On a laser welding head, the bundle of fibre and hoses is gripped in a split rubber-like bush between a fixed holder and this removable half. Taking the bundle's axis as datum, the holder's flat joint face lies on the axis; it has a half-round seat of 24 mm and two M4 threads, 10 mm deep, at 18 mm on either side. The bush is 24.5 mm across over a length of 16 mm, between collars of 28 mm. The bundle pulls with about 20 N and swings with the arm, close to people's hands and to some spatter. It comes off whenever the fibre is changed; 60 are needed each year.

The grip must be firm but kind to a glass fibre. The half-round seat is 24 mm for a 24.5 mm bush, so when the flat faces meet, the bush is squeezed by 0.5 mm and no more, however hard the screws are tightened. The piece is 16 mm thick and fits between the bush's collars, which take the pull lengthwise.

The outside is a plain half disc of 34 mm radius, without corners for a hose to catch on. Left as milled, its edges would be sharp, both where hands reach and where the swinging bush bends over the ends of the seat, so they are broken by 0.5 mm at 45 degrees. Round the seat, 1.5 mm of flat is left for the bush's collars to bear on. The mouths of the counterbores lie aslant on the round, so they are drawn sharp, and broken by the same 0.5 mm by hand. The holder's designer is asked to break the ends of its half of the seat by 0.5 mm too, as the bush bends over both. Two M4 cap screws sit in 7.5 mm counterbores, with 12 mm of metal under their heads, so the heads are sunk. Between seat and screw hole 3.75 mm remains, and 2.75 mm at the joint face, where both edges are broken.

It is milled from 6061 plate, which keeps weight off the end of the arm.

CAD program (build123d, mm):

```python
"""Fibre clamp."""

from build123d import *

CLEARANCE = {3: 3.4, 4: 4.5, 5: 5.5, 6: 6.6, 8: 9, 10: 11, 12: 13.5}
COUNTERBORE = {3: 6.5, 4: 7.5, 5: 9.5, 6: 11, 8: 14.5, 10: 17.5}
CUT, KEEP, CENTRE = Mode.SUBTRACT, Mode.INTERSECT, [(0, 0)]


def grid(xs, ys):
    return [(x, y) for x in xs for y in ys]


def both(size):
    return -size, size


BEAM = 135
RAIL_Z = (82, 90)
HOLDER, FIBRE_BUSH, CLAMP_SCREWS = (68, 16), 24, grid(both(18), [533])
EDGE = 0.5  # edges are broken by this at 45 degrees


def outline(points, radius=0):
    anticlockwise = sum(a[0] * b[1] - a[1] * b[0] for a, b in zip(points, points[1:] + points[:1])) > 0
    face = Face(Wire.make_polygon(points if anticlockwise else points[::-1]))
    return face.fillet_2d(radius, face.vertices()) if radius else face


def rect(x0, x1, y0, y1, radius=0):
    return outline([(x0, y0), (x1, y0), (x1, y1), (x0, y1)], radius)


def steps(start, *shoulders):
    """A stepped profile as (diameter, z): each shoulder is a diameter and where it ends."""
    points = []
    for d, end in shoulders:
        points += [(d, start), (d, end)]
        start = end
    return points


def pad(face, z0, z1, on=Plane.XY, taper=0, mode=Mode.ADD):
    """Extrudes an outline from z0 to z1; with a taper it narrows towards z1."""
    face = on.offset(z0) * face
    extrude(face if z1 > z0 else -face, abs(z1 - z0), taper=taper, mode=mode)


def rods(d, z0, z1, at=CENTRE, on=Plane.XY, mode=Mode.ADD):
    with BuildSketch(on.offset(z0)) as sketch:
        with Locations(*at):
            Circle(d / 2)
    extrude(sketch.sketch, z1 - z0, dir=on.z_dir, mode=mode)


def holes(d, z0, z1, at=CENTRE, on=Plane.XY):
    rods(d, z0, z1, at, on, CUT)


def spun(profile, at=CENTRE, on=Plane.XY, mode=Mode.ADD):
    """Revolves a profile of (diameter, z) about each point; one that does not return is closed along the axis."""
    points = [(d / 2, z) for d, z in profile]
    if points[0] != points[-1]:
        points += [(0, z) for r, z in (points[-1], points[0]) if r]
    face = Plane.XZ * outline([p for p, q in zip(points, points[1:] + points[:1]) if p != q])
    shape = Solid.revolve(face, 360, Axis.Z)
    add([on.location * Pos(*p) * shape for p in at], mode=mode)


def counterbored(size, mouth, head, end, at=CENTRE, on=Plane.XY):
    spun(steps(mouth, (COUNTERBORE[size], head), (CLEARANCE[size], end)), at, on, CUT)


def fibre_clamp(y0, y1):
    """The part of the round holder between y0 and y1; z is the bundle's axis, and the joint face lies at y = 0."""
    with BuildPart() as part:
        rods(HOLDER[0], -HOLDER[1] / 2, HOLDER[1] / 2)
        pad(rect(*both(HOLDER[0] / 2), 0, BEAM - RAIL_Z[1]), -HOLDER[1] / 2, HOLDER[1] / 2)
        pad(rect(-50, 50, y0, y1), -20, 20, mode=KEEP)
        holes(FIBRE_BUSH, -20, 20)
    return part.part


def over_corner(u, v, a, b):
    """A triangle that breaks the corner (u, v) of a section; a and b are 1 or -1, and point out of the metal."""
    return [(u - a * (EDGE + 1), v + b), (u + a, v + b), (u + a, v - b * (EDGE + 1))]


with BuildPart() as part:
    add(fibre_clamp(-60, 0))
    for side in (-1, 1):
        end = side * HOLDER[1] / 2
        for r, out in ((HOLDER[0] / 2, 1), (FIBRE_BUSH / 2, -1)):  # outside and seat: their rims, and their edges at the joint face
            rim = over_corner(r, end, out, side)
            spun([(2 * x, z) for x, z in rim + rim[:1]], mode=CUT)
            pad(outline(over_corner(side * r, 0, side * out, 1)), -20, 20, mode=CUT)
        pad(outline(over_corner(0, end, 1, side)), -50, 50, Plane.YZ, mode=CUT)
    counterbored(4, 40, 12, 0, [(x, 0) for x, _ in CLAMP_SCREWS], Plane.XZ)  # their mouths on the round are broken by hand
    spun([(CLEARANCE[4] + 2 * EDGE, 0), (CLEARANCE[4], EDGE)], [(x, 0) for x, _ in CLAMP_SCREWS], Plane.XZ, CUT)

result = part.part
```
